When a small robot hits a wall, its ultrasonic ranger takes 25 N backward on one of two cans, and this piece must keep that force off the soldered pins. From a datum on the adapter board's top under the ranger's back face, x forward, the ranger is 45 x 20 mm on board 1.2 to 1.6 thick, its 16 mm cans centred 12.1 mm up at y = ±13; solder joints fill its lower front within 4.8 mm of the middle, chip legs on its back start at y = ±10, its pin header stands behind it from 2.6 mm up, with pins down into the adapter board at x = -3.8, and a cable socket behind it reaches y = ±5. Screws of 2 x 12 come up at (-7.3, ±8.5) through 6.6 mm of deck, spacer and board, which have peg holes at (-12.8, ±8.5), 2.1 mm in board and deck; the ranger must aim straight ahead, and 2,000 are made a year.

The free strips of the ranger's back lie between the socket and the chip legs, so two buttresses, 2.4 mm thick, stand at y = ±8.5. They are 13 mm high, which backs the cans' centres, and 14.8 mm long at the foot. A knock on one can loads the nearer buttress with 25 x 21.5 / 17 = 32 N. That gives about 6 MPa at its weakest height, little for ABS.

The same knock tips the stay about its heels and pulls 31.6 x 12.1 / 7.5 = 51 N on the nearer screw. The screw enters its boss by 5.4 mm.

A sill 2.1 mm high carries the ranger's lower edge. Two low lips, 1.7 mm in front of its back face, hold it below the cans and leave the solder joints free. The 32 N above counts on the far lip, as a knock on one can swings the ranger's other half forward with 25 x 4.5 / 17 = 6.6 N. An open slot leaves the ranger's board 0.1 to 0.5 mm of play, so that lip comes too late and the soldered pins hold that half instead, with 25 x 4.5 / 8.5 = 13 N that they should be spared. Both slots are therefore filled with epoxy through the lips' lead-ins, once the ranger is soldered and while it leans on the buttresses. A ranger that fails is then replaced along with its stay. Two pegs, 6.3 mm long, pass through board and spacer into the deck and set the aim. The piece is injection-moulded, parted at its foot, with 1 degree of draft on sill and bosses and half a degree a side on buttresses and pegs. The lips' sides have half a degree too, as straight ones would drag in the mould.

The model, in build123d:

```python
"""Ranger stay. Takes a knock on the cans off the ranger's pins and into the deck: two screws from below draw it down on adapter and pad,
and two pegs through all three set the ranger's aim. The origin lies on the adapter, under the ranger's back."""

import math
from build123d import *

UP = (Align.CENTER, Align.CENTER, Align.MIN)
CUT = Mode.SUBTRACT
DRAFT = 1
MOTOR_H = 10
TYRE_D = 42
AXLE_Z = TYRE_D / 2
PILOT_D = 1.6  # for a 2 mm tapping screw
PEG_D = 2
PEG_ENTRY = 1.7
PEG_CHAMFER = 0.4
LOWER_TOP = AXLE_Z - MOTOR_H / 2
BOARD_T = 1.6
RANGER_H = 20
RANGER_T = 1.2
RANGER_Z = 32.7
STAY_L, STAY_H, STAY_T, STAY_Y, STAY_SILL, STAY_HEEL_H = 14.8, 13, 2.4, 8.5, 2, 1.5
STAY_BOSS_X, STAY_BOSS_D, STAY_BOSS_H, STAY_PEG_X = -7.3, 4.6, 9.6, -12.8
LIP_T, LIP_H, LIP_SLOT, LIP_LEAD_IN = 1.5, 1.8, 1.7, 0.6  # the slot takes the HC-SR04 on 1.2 to 1.6 mm board
PAD_T = 3
ADAPTER_Z = LOWER_TOP + PAD_T
ADAPTER_TOP = ADAPTER_Z + BOARD_T


def row(count, pitch):
    """Places of a row, about its middle."""
    return [(k - (count - 1) / 2) * pitch for k in range(count)]


def lean(height):
    return height * math.tan(math.radians(DRAFT))


def peg(length):
    """A locating peg that hangs from z = 0, with its draft and lead-in."""
    tip = PEG_D / 2 - lean(length) / 2
    with BuildPart() as pin:
        with BuildSketch(Plane.XZ):
            Polygon((0, 0), (0, -length), (tip - PEG_CHAMFER, -length), (tip, PEG_CHAMFER - length), (PEG_D / 2, 0), align=None)
        revolve(axis=Axis.Z)
    return pin.part


def pilot(length):
    """The hole of a tapping screw that enters at z = 0, with its lead-in and draft."""
    r, draft = PILOT_D / 2, lean(length) / 3
    with BuildPart() as hole:
        with BuildSketch(Plane.XZ):
            Polygon((0, 0), (r + 0.35, 0), (r + draft, 0.3), (r - draft, length), (0, length), align=None)
        revolve(axis=Axis.Z)
    return hole.part


sill_h, sides = RANGER_Z - RANGER_H / 2 - ADAPTER_TOP, row(2, 2 * STAY_Y)
lip_top, front = sill_h + LIP_H, LIP_SLOT + LIP_T
screw_hole, locating_peg = pilot(STAY_BOSS_H), peg(BOARD_T + PAD_T + PEG_ENTRY)
# a low lip with a lead-in; its slot is filled with epoxy once the ranger is soldered
with BuildPart() as lip:
    with BuildSketch(Plane.XZ):
        Polygon(
            (-0.5, 0), (front, 0), (front - lean(lip_top), lip_top), (LIP_SLOT + LIP_LEAD_IN, lip_top),
            (LIP_SLOT + lean(LIP_H), lip_top - LIP_LEAD_IN), (LIP_SLOT, sill_h), (-0.5, sill_h), align=None,
        )
    extrude(amount=STAY_T / 2, both=True)
    # its sides lean like the buttresses'
    with BuildSketch():
        Rectangle(3 * front, STAY_T - 2 * lean(lip_top))
    extrude(amount=STAY_H, taper=DRAFT / 2, mode=Mode.INTERSECT)
with BuildPart() as stay:
    # the sill carries the ranger's lower edge; the face between the cans stays free for the header's joints
    with BuildSketch():
        with Locations((-STAY_SILL, 0)):
            Rectangle(STAY_SILL + RANGER_T, 2 * STAY_Y, align=(Align.MIN, Align.CENTER))
    extrude(amount=sill_h, taper=DRAFT)
    # two buttresses back it, each with a heel behind its screw; it is soldered while it leans on them
    for y in sides:
        for z, length in ((0, STAY_L), (STAY_HEEL_H, STAY_L - lean(STAY_HEEL_H) * 2), (STAY_H, STAY_T)):
            with BuildSketch(Plane.XY.offset(z)):
                with Locations((-lean(z) / 2, y)):
                    Rectangle(length, STAY_T - lean(z), align=(Align.MAX, Align.CENTER))
        loft(ruled=True)
    # a lip holds its face under each can
    with Locations(*[(0, y) for y in sides]):
        add(lip.part)
    with Locations(*[(STAY_BOSS_X, y) for y in sides]):
        Cone(STAY_BOSS_D / 2, STAY_BOSS_D / 2 - lean(STAY_BOSS_H), STAY_BOSS_H, align=UP)
        add(screw_hole, mode=CUT)
    with Locations(*[(STAY_PEG_X, y) for y in sides]):
        add(locating_peg)

result = stay.part
```
